A robot joint turns at up to 120°/s, and a rubber band closes its seam against dust and coolant spray. The band turns with one side. Give it something smooth to rub on, fixed to the other side: a cast housing, painted outside.

Measure from the housing's end face. The housing is 151 mm across there, with a 143 mm bore and one hole, 1.5 mm wide and 3 mm deep, on a 147 mm circle. The band's edge comes to 1 mm from the face. Just beyond that edge its lip presses inward on a land that should be 148 mm across and 1 mm wide. A turning clamp begins 2.3 mm from the face, and a turning neck of 120 mm passes through the middle.

The ring should stay in place while the joint is open for repair. 10,000 a year.

At 120°/s the band slides at 2.09 × 74 = 155 mm/s. Acetal runs dry against rubber at that speed and does not corrode, and at this volume it is injection-moulded in one shot.

The ring has three steps. A collar 1 mm thick and 150.8 mm across covers the housing's face, and the band's edge rubs on it. Next to it stands the 148 mm land for the lip, 1 mm wide. That makes 2 mm in all, 0.3 mm short of the turning clamp.

On the other side a spigot 2.5 mm long and 142.4 mm across centres the ring in the bore. Its 0.3 mm of play all round lets the moulding vary without jamming. A single 1.5 mm peg fits the hole snugly; it stops the ring from turning and holds it while the joint is open. The bore is 138.8 mm, well clear of the neck.

CAD program (CadQuery, mm):

```python
"""Size 4 wear ring. Its spigot centres it in the housing, and one snug peg keeps it from turning or dropping out. The rubber band presses its collar onto the housing's face. z = 0 is the collar's face that the band's edge rubs on, 1 mm outside the housing's end face; +z points into the housing."""

import math
import cadquery as cq

BAND = 1.5
WEAR_COLLAR = 1
WEAR_FLANGE, WEAR_SPIGOT, WEAR_PLAY, WEAR_PEG, WEAR_PEG_ANGLE, MOUTH_RELIEF = 1, 2.5, 0.3, 1.5, 180, 0.5


def polar(r, degrees, z=0):
    return (r * math.cos(math.radians(degrees)), r * math.sin(math.radians(degrees)), z)


r = 75.5  # barrel
gear_r = 71
mouth_r = gear_r + MOUTH_RELIEF
peg_r = (mouth_r + r) / 2

seat, bore, rim, edge = mouth_r - WEAR_PLAY, gear_r - 1.6, r - BAND, r - 0.1
top = WEAR_COLLAR + WEAR_SPIGOT
chamfer = 0.3

ring = (
    cq.Workplane("XZ")
    .polyline([
        (bore, -WEAR_FLANGE), (rim, -WEAR_FLANGE), (rim, 0), (edge, 0), (edge, WEAR_COLLAR),
        (seat, WEAR_COLLAR), (seat, top - chamfer), (seat - chamfer, top), (bore, top),
    ])
    .close()
    .revolve(360, (0, 0, 0), (0, 1, 0))
)
peg = (
    cq.Workplane("XY", origin=polar(peg_r, WEAR_PEG_ANGLE, WEAR_COLLAR))
    .circle(WEAR_PEG / 2)
    .extrude(WEAR_SPIGOT)
    .faces(">Z")
    .chamfer(chamfer)
)

result = ring.union(peg)
```
